One wheel design serves all four corners of a tracked pool robot, driven at the rear and driving a brush at the front. Datum: the side frame's inner plane, on the axle; x outward, mm.

- Bush: x 15 to 45, 25 outside at x 15, tapering 0.6° a side to 24.4 at x 45; flange inboard, key 3 wide, 1 proud and 8 long.
- Pinion inside the wheel: 14 teeth, module 2, 20°, profile shift +0.3, 40 off the axle, x 5.2 to 16.1.
- Frame: a fixed rim of 60.5 inner radius, up to x 11.
- Track: band's inner face at radius 61; teeth 3.8 high, 4.0 wide at the root, x 19.8 to 44.5, pitch 8.9 at radius 62.5.
- Hubcap: seats at x 45; held by a round edge, 50 radius, with its ledge at x 48.3.
- Torque: 4.9 N m, 5.9 peak, at 28.5 rpm.
- Wet and gritty, no grease.
- 120,000 a year, four per robot.

Gear teeth, track grooves and snap hooks in ungreased water call for acetal. Injection moulding makes them all in one piece.

A 40 mm centre distance and 14 pinion teeth fix the ring gear at 54 teeth. At 5.9 N m its tooth load is 5.9 / 0.054 = 109 N, about 10 N per mm of face.

The track's pitch gives 2π × 62.5 / 8.9 = 44 grooves. They lie between ribs on a drum of 57 mm radius, 0.2 mm below the tooth tips. The web, 2.5 mm thick, runs out to 61 mm as a shoulder that keeps the track from walking inward.

The ring gear opens inboard and the drum outboard, so the two mould halves draw straight. Eight spokes stiffen the drum.

Four hooks hold the hubcap by barbs 1.5 mm deep. Windows in the web let the core form the barbs without slides. With the 0.52° draft of the hook's other faces, its face under each barb would lean the wrong way for that core, which would catch by 0.26 mm at the web. So that face runs from 50.65 mm radius at the web to 50.35 mm at the barb, and the window reaches out to 50.65 mm. This leaves the hook 2.0 mm thick. Sprung 1.5 mm aside over its 28.9 mm, it strains by 1.5 × 2.0 × 1.5 / 28.9² = 0.5 %, which acetal bears easily.

The part in CadQuery (millimetres):

```python
"""Wheel. Its axle lies along z: z here is the brief's x, from the same datum."""

import math
import cadquery as cq

FINE_DRAFT = 0.6
RIM_R = 61
GROOVES = 44
DRUM_R = 57
MODULE = 2
RING_TEETH = 54
SHIFT = 0.3
BACKLASH = 0.4
GEAR_FROM, WEB_FROM, WEB_TO, DRUM_TO, HUB_FROM, HUB_TO = 5, 17, 19.5, 45, 15, 45
WHEEL_BUSH_D = 25
KEY = (2.4, 3, 8)  # a bush's key: depth, width and length
CUP_R = 62.6
CAP_LEDGE = 48.3
CAP_EDGE_R = 50
CAP_HOOKS = 4
HOOK_W = 11
BARB_W = 7
BARB = 1.5


def lean(height, draft=FINE_DRAFT):
    return abs(height) * math.tan(math.radians(draft))


def polar(r, degrees):
    return r * math.cos(math.radians(degrees)), r * math.sin(math.radians(degrees))


def turned(*profile):
    """The body of a (radius, height) profile round z."""
    return cq.Workplane("XZ").polyline(profile).close().revolve(360, (0, 0), (0, 1))


def prisms(corners, width):
    """The bodies of an (x, z) outline, centred on y = 0 and repeated at each of the cap's hooks."""
    body = cq.Workplane("XZ", origin=(0, width / 2, 0)).polyline(corners).close().extrude(width)
    return [body.rotate((0, 0, 0), (0, 0, 1), 360 * k / CAP_HOOKS) for k in range(CAP_HOOKS)]


def gear_outline(teeth, root, tip, play, z):
    """Involute teeth, the first along +x; play is added to each tooth's thickness."""
    pitch = MODULE * teeth / 2
    base, involute = pitch * math.cos(math.radians(20)), lambda a: math.tan(a) - a
    half = (MODULE * (math.pi / 2 + 2 * SHIFT * math.tan(math.radians(20))) + play) / (2 * pitch) + involute(math.radians(20))
    flank = [(r, math.degrees(half - involute(math.acos(base / r)))) for r in (root, (root + tip) / 2, tip)]
    outline = cq.Workplane("XY", origin=(0, 0, z))
    for k in range(teeth):
        up, down = ([polar(r, 360 * k / teeth + way * a) for r, a in flank] for way in (-1, 1))
        outline = outline.lineTo(*up[0]) if k else outline.moveTo(*up[0])
        outline = outline.threePointArc(up[1], up[2]).lineTo(*down[2]).threePointArc(down[1], down[0])
    return outline.close().val()


def gear_body(teeth, root, tip, play, start, end):
    """Teeth with draft: they have their size at the start, and grow thinner and shorter toward the end."""
    less = lean(end - start)
    outlines = [gear_outline(teeth, root - off, tip - off, play - 2 * off, z) for z, off in ((start, 0), (end, less))]
    return cq.Workplane(obj=cq.Solid.makeLoft(outlines, True))


ring_r, bore, rim, hook = MODULE * RING_TEETH / 2, WHEEL_BUSH_D / 2, CUP_R - 3, CAP_EDGE_R + 0.05

# the ring gear's gaps are the teeth of an outside gear
gaps = gear_body(
    RING_TEETH, ring_r - MODULE * (0.8 - SHIFT), ring_r + MODULE * (1.2 + SHIFT), BACKLASH / 2, GEAR_FROM, WEB_FROM
).cut(cq.Workplane("XY").circle(ring_r - 5).extrude(WEB_FROM))

wheel = turned(
    (bore, HUB_FROM), (bore + 2.9, HUB_FROM), (bore + 3, WEB_FROM), (ring_r - 3, WEB_FROM), (ring_r - 3, GEAR_FROM),
    (rim - 0.15, GEAR_FROM), (rim, WEB_FROM), (RIM_R, WEB_FROM), (RIM_R, WEB_TO),
    (DRUM_R, WEB_TO), (DRUM_R - 0.25, DRUM_TO), (DRUM_R - 1.75, DRUM_TO), (DRUM_R - 2, WEB_TO),
    (bore + 2.9, WEB_TO), (bore + 2.5, HUB_TO), (bore - lean(HUB_TO - HUB_FROM), HUB_TO),
).cut(gaps)

web = cq.Workplane("XY", origin=(0, 0, WEB_TO))
wheel = wheel.union(
    web.polarArray(RIM_R - 2.5, 180 / GROOVES, 360, GROOVES).rect(5, 3.6).extrude(DRUM_TO - WEB_TO, taper=0.52)
)
web = cq.Workplane("XY", origin=(0, 0, WEB_TO))
wheel = wheel.union(
    web.polarArray((bore + DRUM_R) / 2, 22.5, 360, 8).rect(DRUM_R - bore - 2, 2).extrude(16, taper=FINE_DRAFT)
)
web = cq.Workplane("XY", origin=(0, 0, WEB_TO))
wheel = wheel.union(
    web.polarArray(hook + 1.3, 0, 360, CAP_HOOKS).rect(2.6, HOOK_W).extrude(CAP_LEDGE + 4 - WEB_TO, taper=0.52)
)

foot, barb = hook + 0.6, CAP_LEDGE + 0.05  # the hook's inner radius at the web, and the height of the barb's underside
for body in prisms(
    [(CAP_EDGE_R - BARB, barb), (hook + 1, barb), (hook + 1, CAP_LEDGE + 4), (foot, CAP_LEDGE + 4), (CAP_EDGE_R - BARB, CAP_LEDGE + 0.6)],
    BARB_W,
):
    wheel = wheel.union(body)

# the keyway: the bush's key with some play
wheel = wheel.cut(
    cq.Workplane("XY", origin=(0, bore - 0.2, HUB_FROM))
    .rect(KEY[1] + 0.2, KEY[0] + 0.2)
    .extrude(KEY[2] + 0.2, taper=FINE_DRAFT)
)

# the cores that form the hooks' barbs: they narrow toward the barb, and draw inboard through windows in the web
for core in prisms(
    [(foot - 6, WEB_FROM), (foot, WEB_FROM), (foot, WEB_TO), (foot - lean(barb - WEB_TO), barb), (foot - 6, barb)],
    HOOK_W + 0.4,
):
    wheel = wheel.cut(core)

result = wheel
```
